The last piece of a 6 kg welding robot, to which the torch is bolted. Distances run forward from the last reducer's output face.

At 43 mm lies the tool face, to ISO 9409-1-40-4-M6: spigot 50 mm, recess 25 mm, four M6 on a 40 mm circle, one 6 mm dowel hole. The reducer offers a central recess 10 mm across and 3 deep, four M4 threads on a 17 mm circle and a 4 mm dowel hole at radius 17. A fixed nose, 51 mm inside, surrounds the piece up to 15 mm; its lip seal for a 50 mm shaft runs at 1 to 7 mm. A 4 mm zeroing pin comes in radially at 11 mm.

Load: 180 N, 50 mm beyond the tool face, and 34 N m of twist. Tools are changed often, amid spatter. 400 a year.

One diameter serves both the standard's spigot and the seal, so the body is a plain 50 mm cylinder, 43 long. Its rear edge is chamfered 1 mm to enter the lip.

The M4 screws go in from the front. Their heads reach 24 mm across and fit the standard's 25 mm recess, which I deepen to 21 mm; that leaves a 22 mm web. A 10 mm pilot centres the piece on the reducer. Bending at the joint is 180 × 0.093 = 17 N m, about 17 / 0.017 = 1.0 kN on the worst screw. Twist is harder: four M4 hold some 36 N m by friction, hardly more than the peak, so a 4 mm dowel backs them.

The zeroing pin finds a blind hole, 5 mm deep. I turn it from C45, because tool threads and dowel hole see constant use and the seal needs a hard-wearing track, then blacken it.

The model, in build123d:

```python
"""Tool flange."""

import math
from dataclasses import dataclass
from types import SimpleNamespace as Sizes
from build123d import *

PITCH = {3: 0.5, 4: 0.7, 5: 0.8, 6: 1, 8: 1.25, 10: 1.5, 12: 1.75, 16: 2}
CLEAR = {3: 3.4, 4: 4.5, 5: 5.5, 6: 6.6, 8: 9, 10: 11, 16: 17.5}
COUNTERBORE = {3: 6.5, 4: 7.5, 5: 9.5, 6: 11, 8: 14.5, 10: 17.5}
FIT = 0.04  # play of a pilot; it comes off the shaft
LEAD = -0.5  # lead-in chamfer: in an outline a third figure under 0 chamfers the corner, one over 0 rounds it
ZERO_PIN = 4  # each axis is zeroed with a gauge pin, which drops through one link into the next at the joint's zero


@dataclass(frozen=True)
class Holes:
    """Like holes in a face. The plane lies at their mouths, with z out of the metal."""

    plane: Plane
    points: list
    d: float
    depth: float
    kind: str = "drill"  # drill, tap, ream or slot
    through: bool = False
    seat: tuple = (0, 0)  # counterbore: across, deep
    sink: float = 0  # countersink: across
    fine: float = 0  # pitch, if not coarse

    @property
    def pitch(self):
        return self.fine or PITCH[self.d]

    @property
    def core(self):
        """The drill that goes first."""
        return {"drill": self.d, "ream": self.d - 0.2}.get(self.kind) or round(self.d - self.pitch + 0.001, 1)

    @property
    def drilled(self):
        """How deep that drill's full diameter goes."""
        return self.depth + (0 if self.through or self.kind == "drill" else 1 if self.kind == "ream" else 2 * self.pitch)

    def places(self, lift=0):
        """Where a screw's head bears, hole by hole."""
        return [self.plane.location * Pos(u, v, lift - self.seat[1]) for u, v in self.points]


def face(origin, out, x=None):
    """The plane through origin that looks along the named axis."""
    way = {"+X": (1, 0, 0), "-X": (-1, 0, 0), "+Y": (0, 1, 0), "-Y": (0, -1, 0), "+Z": (0, 0, 1), "-Z": (0, 0, -1)}[out]
    return Plane(origin, x or ((0, 1, 0) if "X" in out else (1, 0, 0)), way)


def top(z):
    return face((0, 0, z), "+Z")


def under(z):
    return face((0, 0, z), "-Z")


def polar(radius, angle):
    return radius * math.cos(math.radians(angle)), radius * math.sin(math.radians(angle))


def circle(pcd, count, first=0):
    return [polar(pcd / 2, first + 360 * k / count) for k in range(count)]


def flipped(points):
    """The same points, seen from the other side."""
    return [(u, -v) for u, v in points]


def clearance(plane, points, screw, depth, sunk=0):
    return Holes(plane, points, CLEAR[screw], depth, through=True, seat=(COUNTERBORE[screw], sunk) if sunk else (0, 0))


def tapped(plane, points, screw, depth, through=False):
    return Holes(plane, points, screw, depth, "tap", through)


def reamed(plane, points, d, depth, through=False):
    return Holes(plane, points, d, depth, "ream", through)


FLANGE_X = 115
TWIST = Sizes(name="strain wave reducer, size 17, 50:1, 16 N m, with keyed input shaft and crossed roller bearing", ratio=50, case=79, case_x=(50, 66), spigot=60, rear=42,
              output=46, out_x=72, case_points=circle(71, 6, 30), out_points=circle(17, 4, 45), dowel=[(0, -17)], zero_x=83)
FLANGE_D, FLANGE_L, FLANGE_RECESS, FLANGE_WEB = 50, FLANGE_X - TWIST.out_x, 25, 22
FLANGE_PROFILE = [(0, -2), (10 - FIT, -2, LEAD), (10 - FIT, 0), (FLANGE_D, 0, -1), (FLANGE_D, FLANGE_L, LEAD), (FLANGE_RECESS, FLANGE_L, LEAD), (FLANGE_RECESS, FLANGE_WEB), (0, FLANGE_WEB)]
FLANGE_TAPS, FLANGE_DOWEL = tapped(top(FLANGE_L), circle(40, 4, 45), 6, 12), reamed(top(FLANGE_L), [(0, 20)], 6, 7)
FLANGE_HOLES, FLANGE_KEY_HOLE = clearance(top(FLANGE_WEB), TWIST.out_points, 4, FLANGE_WEB), reamed(under(0), flipped(TWIST.dowel), 4, 7)
FLANGE_ZERO = reamed(face((FLANGE_D / 2, 0, TWIST.zero_x - TWIST.out_x), "+X"), [(0, 0)], ZERO_PIN, 5)


def outline(points):
    """A sketch through the points, with their corners rounded or chamfered."""
    with BuildSketch() as sketch:
        Polygon(*[p[:2] for p in points], align=None)
        for u, v, *size in points:
            if size:
                corner = sketch.vertices().sort_by_distance((u, v, 0))[0]
                fillet(corner, size[0]) if size[0] > 0 else chamfer(corner, -size[0])
    return sketch.sketch


def half_section(profile):
    """The sketch of a profile of (diameter, z)."""
    return outline([(d / 2, *rest) for d, *rest in profile])


def turn(profile, plane=Plane.XY, mode=Mode.ADD):
    """Revolves a profile about the plane's z."""
    return revolve(plane.location * Plane.XZ.location * half_section(profile), Axis(plane.origin, plane.z_dir), mode=mode)


def drill(*patterns, on=Plane.XY):
    """Cuts patterns of holes; on is where their own planes are counted from."""
    for h in patterns:
        mouth = [(h.seat[0], 3), (h.seat[0], -h.seat[1]), (h.d, -h.seat[1])] if h.seat[0] else [(h.sink, 0), (h.d, (h.d - h.sink) / 2)] if h.sink else [(h.d, 0)]
        step = [(h.core, -h.depth), (h.core, -h.drilled)] if h.drilled > h.depth else []
        tip = (0, -h.drilled - (0 if h.through else 0.18 * h.core))
        tool = turn([(0, mouth[0][1]), *mouth, (h.d, -h.depth), *step, tip], mode=Mode.PRIVATE)
        with Locations(*[on.location * h.plane.location * Pos(u, v) for u, v in h.points]):
            add(tool, mode=Mode.SUBTRACT)


def turned(profile, *holes):
    """A piece off the lathe, with its holes."""
    with BuildPart() as piece:
        turn(profile)
        drill(*holes)
    return piece.part


result = turned(FLANGE_PROFILE, FLANGE_TAPS, FLANGE_DOWEL, FLANGE_HOLES, FLANGE_KEY_HOLE, FLANGE_ZERO)
```
